A two-meter wall box distributes each supply phase through a straight conductor behind its meters. There are two, one above the other, 48 mm apart on centres: 40,000 a year, for 200 A each.

Positions are from the box's centreline, seen from the front.

- The upper one carries press-in M10 studs at -270, -60 and 197 mm. The lower one has them at 270, 60 and -197.
- The middle stud takes the incoming feeder, the outer ones a strap to each meter. All of these are 25 mm wide, under 23 mm washers.
- Moulded supports at ±60 mm hold both conductors in notches, which will be cut to suit.
- The front faces lie 19.5 mm off the box's back. The roof is 29.5 mm above the upper centreline. Keep 12.7 mm from both, and 9.5 mm between phases.
- A 10 kA fault, peaking near 17 kA, drives the two apart.
- Outdoor box, -30 to 60 °C.

Both rows of studs have the same spacing, one mirrored. A flat bar with plain holes fits either when turned end for end, so one part does for both phases.

The bar is 25 x 5 mm: 200 / 125 = 1.6 A/mm², and 200 / 75 = 2.7 beside a stud's 10 mm hole. It leaves 14.5 mm to the back and 23 mm between phases.

In a fault the bars repel with 2 x 10⁻⁷ x 17,000² / 0.048 = 1.2 N/mm. They overlap for 150 mm beyond each support. Taken as a free end, that gives 1.2 x 150² / 2 = 13.5 N m and about 28 MPa at the stud hole, low for copper. The force acts on the 25 mm width, the bar's stiff direction.

It is 492 mm long and ends 12.5 mm beyond the outer studs, just enough to lie under the whole washer.

With no bends it needs only punching and cropping from ETP bar, then tin for the joints.

The part in FreeCAD (millimetres):

```python
"""Phase bus. The lower bus is the upper one turned end for end.
x = 0 is the bar's middle, 36.5 mm left of the box's centreline for the upper bus and 36.5 mm right of it for the lower"""

import FreeCAD as App
import Part
from FreeCAD import Vector

METER_X = 233.5
JAW_X = 36.5
BAR_W = 25
BUS_T = 5
LINE_X = 60
STUD_D = 10
BUS_L = 2 * METER_X + BAR_W
BUS_STUDS = (-METER_X, JAW_X - LINE_X, METER_X)

bus = Part.makeBox(BUS_L, BAR_W, BUS_T, Vector(-BUS_L / 2, -BAR_W / 2, 0))
for x in BUS_STUDS:
    bus = bus.cut(Part.makeCylinder(STUD_D / 2, BUS_T + 2, Vector(x, 0, -1)))

result = bus
Part.show(result)
```
